We need a seat for the liquid tank of a spraying drone, 200 a year. Coordinates are from the tank's centre, y forward.

The tank's underside is flat, 232 x 330 mm, with its long edges rounded by 11 mm. A sump, 150 x 200 mm, hangs from its middle, with a 3 mm fillet where it meets the floor. The tank's walls are 139 mm high and stiff, and straps hold it down.

Four upright legs, 16 mm across, pass at (±130, 114) and (±130, −132). Each carries a clamp under your part, with M3 threads 18 mm in front of and behind the leg's axis. The full tank weighs about 110 N, and 330 N in a hard landing. Spilt spray is normal. Mass matters.

The tank bridges the span with its own high walls, so the tray needn't act as a beam. It spreads the load to the four clamps and ties them square. A flat plate will do: 3 mm phenolic laminate, routed, light and indifferent to spilt spray.

The worst place is the line through each ear's screws, which the leg's hole crosses too. A quarter of 330 N acts about 25 mm inside the clamp's screws: 83 x 25 = 2.1 N m. I make the ears at least 50 mm wide. The leg's hole and the two screw holes leave 26 mm of that, which gives 39 mm³ and 53 MPa. The laminate breaks at about 100 MPa in bending, so the ears hold.

The window is 160 x 210 mm. Its 5 mm margin clears the sump and the fillet at its root, so the tank sits on its flat floor. The rim is 34 mm wide along the sides and wider at the ends, and it stops 1 to 2 mm inside the tank's outline.

Leg holes are 17 mm, loose on purpose: the clamps locate the legs. The eight screw holes are 3.4 mm.

The part in build123d (millimetres):

```python
"""Tray."""

from build123d import *

CLEAR = {3: 3.4, 4: 4.5}  # clearance holes by thread
LEG_X = 130
FRONT_Y = 114
REAR_Y = -132
LEG_D = 16
LEG_AZIMUTH = 45
TANK_W = 232
TANK_L = 330
SUMP_W = 150
SUMP_L = 200
TRAY_T = 3
TRAY_WINDOW, TRAY_EAR = (SUMP_W + 10, SUMP_L + 10, 8), (14, 25)
CRADLE_SCREW_Y = 18
CUT = Mode.SUBTRACT


def outline(corners):
    """A polygon; a third number rounds that corner."""
    with BuildSketch() as sketch:
        Polygon(*[c[:2] for c in corners], align=None)
        for x, y, *r in corners:
            if r:
                fillet(sketch.vertices().sort_by_distance((x, y, 0))[0], r[0])
    return sketch.sketch


LEGS = [(LEG_X, FRONT_Y, LEG_AZIMUTH), (-LEG_X, FRONT_Y, 180 - LEG_AZIMUTH), (-LEG_X, REAR_Y, 180 + LEG_AZIMUTH), (LEG_X, REAR_Y, -LEG_AZIMUTH)]
TRAY_HOLES = [(x, y + dy) for x, y, _ in LEGS for dy in (CRADLE_SCREW_Y, -CRADLE_SCREW_Y)]

side, end, (ear_x, ear_y) = TANK_W / 2 - 2, TANK_L / 2 - 1, TRAY_EAR
rear, front = [[(side, y - ear_y, 5), (LEG_X + ear_x, y - ear_y, 5), (LEG_X + ear_x, y + ear_y, 5), (side - 10, end, 20)] for y in (-REAR_Y, FRONT_Y)]
half = [*[(x, -y, r) for x, y, r in reversed(rear)], *front]
with BuildPart() as part:
    with BuildSketch():
        add(outline([*half, *[(-x, y, r) for x, y, r in reversed(half)]]))
        RectangleRounded(*TRAY_WINDOW, mode=CUT)
        with Locations(*[(x, y) for x, y, _ in LEGS]):
            Circle(LEG_D / 2 + 0.5, mode=CUT)
        with Locations(*TRAY_HOLES):
            Circle(CLEAR[3] / 2, mode=CUT)
    extrude(amount=TRAY_T)

result = part.part
```
